Half of a toy gun that a robot figure holds in its fist and a child can pull out.

Datum: the mouth of the fist's socket; x forward, z up, and the seam with the other half at y = 0. The muzzle points down.
- Socket: round, 7 mm at its inner end and 7.5 mm at the mouth, 17 mm long, with free room behind it. It runs back from the mouth and 5 degrees downward.
- The other half carries three pins, 1.9 mm thick and 2.4 mm long, at (x, z) = (7, 11), (5, -12), (-2, -46). Both halves share one outline at the seam.
- Load: 10 N fore or aft at the muzzle, about 75 mm below the socket.
- The gun must not drop out when the arm is swung.
- Room: 100 mm long, 55 mm from front to back, 6 mm from the seam.
- 60,000 a year; the colour must not scratch off.

The grip decides this piece. Each half carries half of a peg, 7.06 mm thick at its end, where it is a press fit in the socket. The first 5 mm are solid. Beyond that a 2.4 mm slit along the seam leaves one prong on each half, with a 0.4 mm barb that springs out behind the socket.

The barbs' shoulders slope at 30 degrees to the peg, rising their 0.4 mm over 0.7 mm. Square ones would lock behind the socket, and a child could not pull the gun out. Each prong takes about 7 N to bend in by 0.43 mm; with friction of 0.3 the two then let go at a pull of about 2 x 7 x 1.06 = 15 N.

A press fit over the whole peg would hold far harder. Seated, it would be 0.05 mm tight, which over the solid 5 mm gives about 3 MPa on 110 mm², and so a grip of 0.3 x 3 x 110 = 100 N, too much for a child. The first 10 mm of the peg are therefore 0.1 mm thinner on both halves together, which leaves them 0.05 mm free, so that only the prongs' ends press. They give way with about 6 N each and add 2 x 6 x 0.3 = 4 N; the gun then comes out at about 19 N. This needs both halves alike: the other half's designer is asked for the same sloped shoulder, and for 0.05 mm off the radius over the same 10 mm.

With the slit in the gun's own plane, a push on the muzzle bends the prongs edgewise. The moment is 10 x 75 = 750 N mm at the mouth and about 600 where the slit begins. Over a section modulus of 19 mm³ for both prongs, that gives 32 MPa. ABS yields at about 40, so this needs a test.

The body is a 4.5 mm deep shell with 1.5 mm walls, injection moulded in coloured ABS, with 2 degrees of draft on its sides. Barrel, sight and foregrip are half rounds that part at the seam. Three 2 mm sockets, 2.8 mm deep, take the other half's pins, and cement closes the joint.

CAD program (CadQuery, mm):

```python
"""Gun inner."""

import math
import cadquery as cq

ARM_HANG = 5  # the arms hang this far forward
WALL, RIB = 1.5, 1.0
POST_DRAFT = 0.8
PEG_D = 2
GRIP_D = 7
GRIP_L = 17
GRIP_ROOT, GRIP_SLIT, GRIP_BARB, GRIP_BARB_W = 5, 2.4, 0.4, 3.4  # solid for its first 5 mm
GRIP_FREE, GRIP_EASE = 10, 0.05  # over its first 10 mm the peg's radius is this much smaller, so that it runs free in the socket
GUN_HALF = 4.5
GUN = ((0, 14.5), (3, 16.5), (12.5, 15), (14.5, 9), (14.5, -10), (11, -13), (11, -33), (5.5, -34), (5.5, -48), (3.5, -51), (1, -56), (-9, -56), (-10, -50), (-8.3, -47), (-8.3, -18), (0, -9))
BARREL = (-4.3, -74.5, 7)  # x, muzzle, diameter
SCOPE = (19.3, -14.5, 4.5, 7.4)  # x, from, to, diameter
FOREGRIP = (-39, -23.5, 7.4)  # z, end, diameter
GUN_PINS = ((7, 11), (5, -12), (-2, -46))
GUN_PANELS = (((3, -7), (11.5, -7), (11.5, 7), (3, 7)), ((-5, -20), (7.5, -20), (7.5, -23), (-5, -23)), ((-5, -26), (7.5, -26), (7.5, -29), (-5, -29)), ((-5, -34.5), (2.3, -34.5), (2.3, -41), (-5, -41)))
GRIP = 0.06


def tan(a):
    return math.tan(math.radians(a))


def span(u0, u1, v0, v1):
    return [(u0, v0), (u1, v0), (u1, v1), (u0, v1)]


def anticlockwise(points):
    return list(points if sum(a[0] * b[1] - b[0] * a[1] for a, b in zip(points, [*points[1:], points[0]])) > 0 else points[::-1])


def grown(points, by):
    """The outline with every side moved outward."""
    points, out = [cq.Vector(*p) for p in anticlockwise(points)], []
    for a, b, c in zip([points[-1], *points], points, [*points[1:], points[0]]):
        m, n = (cq.Vector(d.y, -d.x).normalized() for d in (b - a, c - b))
        out.append((b + (m + n) * (by / (1 + m.dot(n)))).toTuple()[:2])
    return out


def prism(points, start, end, draft):
    """The outline, true at start, narrowing toward end by the draft."""
    low = [cq.Vector(x, start, z) for x, z in anticlockwise(points)]
    high = [cq.Vector(x, end, z) for x, z in grown(points, -abs(end - start) * tan(draft))]
    sides = zip(low, low[1:] + low[:1], high[1:] + high[:1], high)
    faces = [cq.Face.makeFromWires(cq.Wire.makePolygon(ring, close=True)) for ring in (low, high, *sides)]
    return cq.Workplane(obj=cq.Solid.makeSolid(cq.Shell.makeShell(faces)))


def pins(d, start, end):
    """Round pins of diameter d."""
    return cq.Workplane("XZ", origin=(0, start, 0)).pushPoints(GUN_PINS).circle(d / 2).extrude(start - end)


def gun_rounds(wall=0.0):
    """Barrel, sight and foregrip."""

    def rod(a, b, d):
        return [(a + wall, 0), (a + wall + 0.25, d / 2 - wall), (b - wall - 0.25, d / 2 - wall), (b - wall, 0)]

    def upright(x, profile):
        return cq.Workplane("YZ", origin=(x, 0, 0)).polyline([(-r, w) for w, r in profile]).close().revolve(360, (0, 0), (0, 1))

    barrel = upright(BARREL[0], rod(BARREL[1], -50, BARREL[2]))
    scope = upright(SCOPE[0], rod(*SCOPE[1:]))
    foregrip = (
        cq.Workplane("XY", origin=(0, 0, FOREGRIP[0]))
        .polyline([(w, -r) for w, r in rod(FOREGRIP[1], -3, FOREGRIP[2])])
        .close()
        .revolve(360, (0, 0), (1, 0))
    )
    return [barrel, scope, foregrip]


def gun_peg():
    """A stout peg that ends in two prongs, whose barbs spring out behind the fist's socket; their shoulders slope at 30 degrees, so that a pull bends the prongs in and frees the gun. The slit lies in the gun's own plane, so a push on the muzzle meets the prongs edgewise; a side push only swivels the gun."""
    r, end = (GRIP_D + GRIP) / 2, -GRIP_L - 0.3

    def tight(x):
        return r + (x - end) * tan(POST_DRAFT)

    peg = (
        cq.Workplane("XY")
        .polyline([(1.2, 0), (1.2, tight(1.2) - GRIP_EASE), (-GRIP_FREE, tight(-GRIP_FREE) - GRIP_EASE), (-GRIP_FREE - 0.2, tight(-GRIP_FREE - 0.2)), (end, r), (end - 0.5, r), (end - 2.2, r - 0.7), (end - 2.2, 0)])
        .close()
        .revolve(360, (0, 0), (1, 0))
    )
    barbs = (
        cq.Workplane("XY")
        .polyline([(end, 0), (end, r - 0.06), (end - 0.8, r + GRIP_BARB), (end - 2, r - 0.7), (end - 2, 0)])
        .close()
        .revolve(360, (0, 0), (1, 0))
        .intersect(cq.Workplane("XY").box(50, 10, GRIP_BARB_W))
    )
    slit = (
        cq.Workplane("XY", origin=(0, 0, -6))
        .polyline(span(-30, -GRIP_ROOT, -GRIP_SLIT / 2, GRIP_SLIT / 2))
        .close()
        .extrude(12)
        .edges("|Z")
        .fillet(1)
    )
    return peg.union(barbs).cut(slit).rotate((0, 0, 0), (0, 1, 0), -ARM_HANG)


mount = span(12, SCOPE[0] - 2.6, -9, 1)
shell = prism(GUN, -0.5, GUN_HALF, 2)
for part in [*gun_rounds(), prism(mount, -0.7, 1.5, 2), gun_peg()]:
    shell = shell.union(part)

for p in GUN_PANELS:
    shell = shell.cut(
        cq.Workplane("XZ", origin=(0, GUN_HALF - 0.4, 0)).polyline(p).close().extrude(-1.4).edges("|Y").fillet(0.6)
    )

room = prism(grown(GUN, -WALL), -1, GUN_HALF - WALL, 2)
for part in gun_rounds(WALL):
    room = room.union(part)
shell = shell.cut(room.cut(pins(PEG_D + 2 * RIB, -2, 5)))

other_half = cq.Workplane("XY").box(400, 60, 400).translate((0, -30, 0))
shell = shell.cut(other_half)
shell = shell.cut(pins(PEG_D, -1, 2.8))

result = shell
```
